- One wall of a six-sided hood over servo drives. It lets cooling air in and fixes the hood to the base.
- Datum: the hood's axis, on the base plate's top.
- The wall's outer face is 365 mm from the axis. The neighbouring walls meet it at the hexagon's corners, rise to 251 mm and then lean inward at 45°.
- The hood's top plate, 1.5 mm thick, has its upper face at 333 mm.
- Base plate: two clearance holes, 340 mm apart on a line that runs parallel to the wall, 350 mm from the axis, for M5 screws that come up from below.
- An equipment tray reaches 330 mm from the axis. The hood is lowered past it.
- Dry hall; 180 a year.

Wall, sloping facet and foot can be one sheet with two bends, which saves two welds per panel. At 180 a year a laser and a press brake suit it, in 1.5 mm DC01, which also welds well to its neighbours.

Screws from below need threads that nobody has to reach. The foot turns inward and has two 6.4 mm holes for M5 clinch nuts. It ends 339 mm from the axis, so 9 mm stays free beside the tray as the hood comes down.

Air enters through twelve slots of 40 × 8 mm, in three rows of four, about 37 cm² in all.

The facet starts 419 mm wide and narrows to 326 mm, so that its edges meet those of the next walls up to the top plate.

CAD program (CadQuery, mm):

```python
"""Vent panel."""

import math
import cadquery as cq

CLINCH = {3: (4.2, 6.3, 1.5), 4: (5.4, 7.9, 2), 5: (6.4, 8.7, 2)}  # self-clinching nuts: hole, body, height
HOOD_T = 1.5
HOOD_BEND = 1.5
HOOD_R = 365
HOOD_WALL = 251
HOOD_H = 333
HOOD_SLOPE = 45
VENT, VENT_PITCH, VENT_COUNT, VENT_MID = (40, 8), (80, 30), (4, 3), 130
HOOD_FOOT, HOOD_SCREW_GAP, HOOD_SCREW_R = 26, 340, 350  # the vent panels' feet turn inward, and are screwed to the base plate from below
TAN30 = math.tan(math.radians(30))

SLOPE = math.radians(HOOD_SLOPE)
BEND_Z = HOOD_WALL - (HOOD_BEND + HOOD_T) * math.tan(SLOPE / 2)  # where a panel's bend begins
BEND_AXIS_R, FOOT_AXIS_Z = HOOD_R - HOOD_T - HOOD_BEND, HOOD_T + HOOD_BEND
FACET_FOOT = (BEND_AXIS_R + HOOD_BEND * math.cos(SLOPE), BEND_Z + HOOD_BEND * math.sin(SLOPE))  # inner face: radius, height
FACET_L = (HOOD_H - HOOD_T - FACET_FOOT[1]) / math.cos(SLOPE)
HOOD_TOP_R = FACET_FOOT[0] - FACET_L * math.sin(SLOPE)
PANEL_HALF, PANEL_TOP_HALF = FACET_FOOT[0] * TAN30, HOOD_TOP_R * TAN30


def bend(axis_z, r, angle):
    """A point of a bend's section, at an angle up from the wall's outward direction."""
    return (-BEND_AXIS_R - r * math.cos(angle), axis_z + r * math.sin(angle))


INNER, OUTER = HOOD_BEND, HOOD_BEND + HOOD_T
QUARTER = math.pi / 2

# foot, wall and both bends
panel = (
    cq.Workplane("YZ")
    .moveTo(HOOD_FOOT - HOOD_R, 0)
    .lineTo(-BEND_AXIS_R, 0)
    .threePointArc(bend(FOOT_AXIS_Z, OUTER, -QUARTER / 2), bend(FOOT_AXIS_Z, OUTER, 0))
    .lineTo(*bend(BEND_Z, OUTER, 0))
    .threePointArc(bend(BEND_Z, OUTER, SLOPE / 2), bend(BEND_Z, OUTER, SLOPE))
    .lineTo(*bend(BEND_Z, INNER, SLOPE))
    .threePointArc(bend(BEND_Z, INNER, SLOPE / 2), bend(BEND_Z, INNER, 0))
    .lineTo(*bend(FOOT_AXIS_Z, INNER, 0))
    .threePointArc(bend(FOOT_AXIS_Z, INNER, -QUARTER / 2), bend(FOOT_AXIS_Z, INNER, -QUARTER))
    .lineTo(HOOD_FOOT - HOOD_R, HOOD_T)
    .close()
    .extrude(PANEL_HALF, both=True)
)

# sloping facet
facet = (
    cq.Workplane(cq.Plane((0, -FACET_FOOT[0], FACET_FOOT[1]), (1, 0, 0), (0, -math.cos(SLOPE), math.sin(SLOPE))))
    .polyline([(-PANEL_HALF, 0), (PANEL_HALF, 0), (PANEL_TOP_HALF, FACET_L), (-PANEL_TOP_HALF, FACET_L)])
    .close()
    .extrude(HOOD_T)
)

vents = (
    cq.Workplane("XZ", origin=(0, HOOD_T - HOOD_R, VENT_MID))
    .rarray(*VENT_PITCH, *VENT_COUNT)
    .slot2D(*VENT)
    .extrude(HOOD_T)
)

screw_holes = (
    cq.Workplane("XY")
    .pushPoints([(s * HOOD_SCREW_GAP / 2, -HOOD_SCREW_R) for s in (-1, 1)])
    .circle(CLINCH[5][0] / 2)
    .extrude(HOOD_T)
)

result = panel.union(facet).cut(vents).cut(screw_holes)
```
